A countertop cooker stands on hollow base rails of 1.5 mm sheet. Each of its two columns is held by two pairs of M6 screws that come up through a rail's top. This part backs up one pair from inside the rail.

- Datum: the rail's inner side face, x = 0, and the line through the two screws.
- Screws at x = 20 and x = 56 mm, with heads 10.5 mm across bearing on this part from below.
- The underside of the rail's top is flat from x = 3 mm to the outer wall's inside face at x = 78.5 mm.
- Free room: 45 mm to each side of the screw line, and 10 mm downward to the wiring, screw heads included.
- Load: the tilt drive can rock a column with 85 N m. Over the 270 mm between the pairs that is 315 N upward on one pair.
- Wash water may get in.
- 4,800 a year.

The screws pull up in the middle of a thin top, and the load has to reach the rail's side walls. I treat the part as a beam between walls 80 mm apart, with 157 N at each screw. The moment is largest at the outer screw, about 3.6 N m.

A 40 mm strip with a 6.6 mm hole has 33.4 mm of width left. At 4 mm thick it sees 3,600 / (33.4 × 4² / 6) = 40 MPa. The same strip of the 1.5 mm top alone would see about 290 MPa and yield.

So it is a flat laser-cut plate of stainless steel 304, which can be welded to the rail and doesn't rust inside it. It is 75.2 mm long, from the end of the rail's bend to 0.3 mm short of the outer wall. The corners have a 2 mm radius.

The part in CadQuery (millimetres):

```python
"""Doubler."""

import cadquery as cq

FRAME = 1.5
HEAVY = 4
CLEAR = {3: 3.4, 4: 4.5, 5: 5.5, 6: 6.6, 8: 9, 10: 11}  # clearance holes, ISO 273 medium
RAIL_W = 80
BOLT_ROWS, DOUBLER_W = (-135, 135), 40
COLUMN_BOLTS = [(x, y) for x in (20, 56) for y in BOLT_ROWS]  # from the rail's inner face

doubler = (
    cq.Workplane("XY", origin=(2 * FRAME, 0, 0))
    .box(RAIL_W - 3 * FRAME - 0.3, DOUBLER_W, HEAVY, centered=(False, True, False))
    .edges("|Z")
    .fillet(2)
    .faces(">Z")
    .workplane(origin=(0, 0, 0))
    .pushPoints([(x, 0) for x, _ in COLUMN_BOLTS[::2]])
    .hole(CLEAR[6])
)

result = doubler
```
